When a tool hangs on our loader's hitch, its weight lies well to one side, and the hook on the other side tries to lift. A peg on each side of the hitch stops that: a jaw on the hook slides in under it.

Measured from the centre line, each side has two upright hitch plates at 179 to 194 mm and 296 to 311 mm. The hook is 15 mm thick and runs at 332 to 347 mm. Holes and jaw will be cut to suit your peg. The boom's end turns between the plates and comes within 29 mm of the peg's axis.

The lift is 360 N in steady work. If the driver couples up badly, the whole 216 kg tool may land on one peg. Mud, no grease. Quantity: 400 a year.

The peg overhangs, so I root it in both plates: it starts flush with the inner plate's inner face, passes through the outer one and ends 4 mm beyond the hook. That makes it 172 mm long, with 40 mm standing free.

The hook's middle is 28.5 mm from the outer plate. The steady 360 N gives only 4 MPa in a 30 mm bar. The whole tool, 2.1 kN, gives 23 MPa. So strength would allow a thinner peg; I keep 30 mm because the jaw will strike and rub it for years without grease. Its radius of 15 mm leaves 14 mm to the boom's end.

It is plain S355 round bar, sawn to length and welded into both plates. The steel welds without preheating, which a hardened pin would not.

CAD program (CadQuery, mm):

```python
"""Hitch peg. Through both ears; the hook's jaw comes in under it.
Drawn from its inner end, at the inner ear's inner face, 179 mm from the centre line; z runs outward."""

import cadquery as cq

TIP_BOSS_X = 195
TIP_BOSS_L = 100
HITCH_PEG_D = 30
HITCH_EAR_T = 15
HITCH_CONE_L = 20
HITCH_EAR_X = (TIP_BOSS_X - 1 - HITCH_EAR_T, TIP_BOSS_X + TIP_BOSS_L + 1)
HOOK_T = 15
HOOK_X = HITCH_EAR_X[1] + HITCH_EAR_T + HITCH_CONE_L + 1
length = HOOK_X + HOOK_T + 4 - HITCH_EAR_X[0]

result = cq.Workplane("XY").circle(HITCH_PEG_D / 2).extrude(length)
```
